- Covers two level switches and a temperature probe on the outside of a washer's tank wall, and carries a red 22 mm warning lamp that must be seen from across the shop.
- Datum: axis of the upper switch at the wall. The lower switch is 22 mm behind and 50 mm below; the probe is 28 mm in front and 70 mm below. All stand out 40 mm.
- Two 16 mm square blocks on the wall are tapped M5 at 40 mm pitch, 8 mm from the wall. One faces down, 116.5 mm below the datum, its holes 20 mm either side. The other faces rearward, 66.5 mm behind, its holes 12 and 52 mm above.
- Two 14 mm cables come from the rear through M20 glands.
- The lamp's body is 35 mm long.
- A valve stands 146 mm behind the datum.
- Splashes; wall at 80 °C.
- 60 a year.

The box has to come off for service without disturbing the tank, so it is an open tray that slips over everything and is held by four M5 screws into the two blocks. It is 1.5 mm 304 sheet, laser cut with all its holes, folded on four sides and passivated. The corners lap with 0.2 mm gaps and have reliefs at the bends, so they need no welding.

It is 136 mm wide, 210 mm high and 78 mm deep. The depth leaves 36 mm in front of the sensors for their cables. The lamp sits in a 22.5 mm hole in the top, where it shows from the front and from that side, and the height keeps its body clear of the upper switch. Both 20.5 mm gland holes are in the rear side, low down, where the cables arrive.

CAD program (OpenSCAD, mm):

```openscad
/*
Side box. Covers the level switches and the temperature probe, and carries the low-level lamp.

The origin is the middle of the outer face, 78 mm out from the wall and 13 mm below the brief's datum.
x points to the front, y up and z to the wall.
*/

$fn = 96;

SKIN = 1.5;
GAP = 0.2;
M5_HOLE = 5.5;
GLAND_HOLE = 20.5;
BUTTON_HOLE = 22.5;
BLOCK = 16;
BLOCK_PITCH = 40;
SIDE_BOX = [136, 210, 78];
SIDE_GLANDS = [[-78, 46], [-42, 46]];
SIDE_BLOCK_Z = 45;
LAMP_OUT = 40;

long = SIDE_BOX[0];
high = SIDE_BOX[1];
out = SIDE_BOX[2];

eps = 0.01;

// Rectangle standing on y = 0, with its two lower corners rounded.
module trough(half, depth, r) {
    hull() {
        for (side = [-1, 1])
            translate([side * (half - r), r]) circle(r = r);
        translate([-half, r]) square([2 * half, depth - r]);
    }
}

// End view of a folded sheet: a channel, open at the top, inside radius t.
module folded(t, half, depth) {
    difference() {
        trough(half, depth, 2 * t);
        translate([0, t]) trough(half - t, depth - t + eps, t);
    }
}

// One folded channel along z, with its two flanges run on into the corners.
module folded_pair(half, along, lap, depth) {
    linear_extrude(height = 2 * (along - 2 * SKIN), center = true)
        folded(SKIN, half, depth);
    linear_extrude(height = 2 * (along - lap), center = true)
        for (side = [-1, 1])
            translate([side * (half - SKIN / 2), depth / 2 + SKIN])
                square([SKIN, depth - 2 * SKIN], center = true);
}

// Sheet with four flanges folded up, lapped corners and corner reliefs.
module tray(length, width, depth) {
    union() {
        rotate([90, 0, 0])
            folded_pair(length / 2, width / 2, 0, depth);
        rotate([90, 0, 90])
            folded_pair(width / 2, length / 2, SKIN + GAP, depth);
    }
}

// Cutter through one skin, from z = 0 up.
module skin_hole(d) {
    translate([0, 0, -eps]) cylinder(h = SKIN + 2 * eps, d = d);
}

module lamp_hole() {
    translate([0, high / 2, out - LAMP_OUT])
        rotate([90, 0, 0]) skin_hole(BUTTON_HOLE);
}

module front_block_holes() {
    for (side = [-1, 1])
        translate([side * BLOCK_PITCH / 2, -high / 2, out - BLOCK / 2])
            rotate([-90, 0, 0]) skin_hole(M5_HOLE);
}

module gland_holes() {
    for (g = SIDE_GLANDS)
        translate([-long / 2, g[0], out - g[1]])
            rotate([0, 90, 0]) skin_hole(GLAND_HOLE);
}

module side_block_holes() {
    for (side = [-1, 1])
        translate([-long / 2, SIDE_BLOCK_Z + side * BLOCK_PITCH / 2, out - BLOCK / 2])
            rotate([0, 90, 0]) skin_hole(M5_HOLE);
}

difference() {
    tray(long, high, out);
    lamp_hole();
    front_block_holes();
    gland_holes();
    side_block_holes();
}
```
